In a spray gun, a cross-drilled trigger pin draws the paint needle back by pushing on a collar fixed to it; 30,000 are needed a year. Measured back from the pin's rear face at rest, the collar starts at 0.5 mm, and the needle, 3 mm thick up to there, steps up to 3.8 mm at 10.5 mm. The pin is 7 mm thick with a 4.6 mm hole for the needle, a spring of 6.8 mm outside and 4.8 mm inside diameter presses on the collar's back with 25 to 30 N, and everything slides 3.2 mm in a 7.5 mm bore. A hard grab on the trigger can put 950 N on the collar's front, and the needle is washed in thinner.

The collar must pass 950 N into the needle and never creep along it. I turn it from 304 stainless bar, which thinner and waterborne paint leave alone.

It fills the 10 mm between its front position and the needle's shoulder, so the trigger's force goes into that shoulder and not into the joint. At 7.2 mm outside it slides in the 7.5 mm bore, covers the pin's 4.6 mm hole and gives the spring a flat seat.

The spring pushes the collar the other way, off the shoulder, so the joint has to carry the spring's 25 to 30 N into the needle to shut it. That is little, so a crimp is enough. A waist 4 mm long is turned down to 4.2 mm, which leaves a 0.6 mm wall that a tool can press into the needle. At 950 N the waist carries 950 / 6.8 mm² = 140 MPa. The shoulder bears 220 MPa on 4.3 mm², which asks for cold-drawn bar. Both ends are chamfered 0.3 mm, so that they don't catch in the bore.

CAD program (CadQuery, mm):

```python
"""Needle collar. z runs back from its front end, which lies 0.5 mm behind the pin's rear face at rest."""

import cadquery as cq

NEEDLE_D = 3
COLLAR_L = 10

# crimped at its thin waist, drawn without the dents
result = (
    cq.Workplane("XZ")
    .moveTo(NEEDLE_D / 2, 0)
    .lineTo(6.6 / 2, 0)
    .lineTo(7.2 / 2, 0.3)
    .lineTo(7.2 / 2, 3)
    .lineTo(4.2 / 2, 3)
    .lineTo(4.2 / 2, 3 + 4)
    .lineTo(7.2 / 2, 3 + 4)
    .lineTo(7.2 / 2, COLLAR_L - 0.3)
    .lineTo(6.6 / 2, COLLAR_L)
    .lineTo(NEEDLE_D / 2, COLLAR_L)
    .close()
    .revolve(360, (0, 0, 0), (0, 1, 0))
)
```
